Cover the service hatch over a robot's battery and control board. Drips fall on it through the threaded holes of the deck above, and users drive payload screws down through those same holes.

Take the hatch's middle and the frame's top face as datum. The opening is 158 x 103 mm with 15 mm corners. A hollow rubber seal surrounds it, 10 mm high when free, its outer edge 9.5 mm from the opening; it wants a squeeze of about 15%. Four M3 standoffs rise 8.5 mm at x ±85, y ±57.5. Deck posts stand at x -97 and 103, y ±57.5, and are 6.4 mm across corners. The longest permitted payload screw ends 10.0 mm above the frame; any longer one must be stopped here. It comes off for every battery change. Yearly need: 200.

Between the standoffs at 8.5 mm and the tip of a permitted screw at 10.0 mm there is room for one thickness of sheet and no ribs. So the lid is flat 1.52 mm 5052, laser-cut, tumbled and left bare. A permitted screw just clears it, and a longer one meets metal before it reaches a cell.

Resting on the standoffs, it presses the 10 mm seal to 8.5 mm, which is the 15% asked for, however hard the screws are tightened.

It measures 182 x 127 mm, 12 mm beyond the opening all round. That covers the seal with 2.5 mm to spare, so drips fall outside it, and it stops about 3 mm short of the front deck posts. The four 3.4 mm holes lie outside the seal, 6 mm from the edges, and need no sealing of their own.

The model, in build123d:

```python
"""Hatch lid. The hatch's middle lies at x = -13 here, and z = 0 is the lid's underside, 8.5 above the frame's top face."""

from build123d import *

LEFT, RIGHT = -1, 1
SIDES = (LEFT, RIGHT)
FRONT, REAR = -1, 1
THIN = 1.52
M3_CLEAR = 3.4
HATCH_X = (-92, 66)
HATCH_W = 103
LID_LAP = 12
LID_R = 6
LID_SCREW_INSET = 6
HATCH_MID, HATCH_L = sum(HATCH_X) / 2, HATCH_X[1] - HATCH_X[0]
LID_L, LID_W = HATCH_L + 2 * LID_LAP, HATCH_W + 2 * LID_LAP
LID_SCREWS = [(HATCH_MID + e * (LID_L / 2 - LID_SCREW_INSET), s * (LID_W / 2 - LID_SCREW_INSET)) for e in (FRONT, REAR) for s in SIDES]

with BuildPart() as lid:
    with BuildSketch():
        with Locations((HATCH_MID, 0)):
            RectangleRounded(LID_L, LID_W, LID_R)
        with Locations(*LID_SCREWS):
            Circle(M3_CLEAR / 2, mode=Mode.SUBTRACT)
    extrude(amount=THIN)

result = lid.part
```
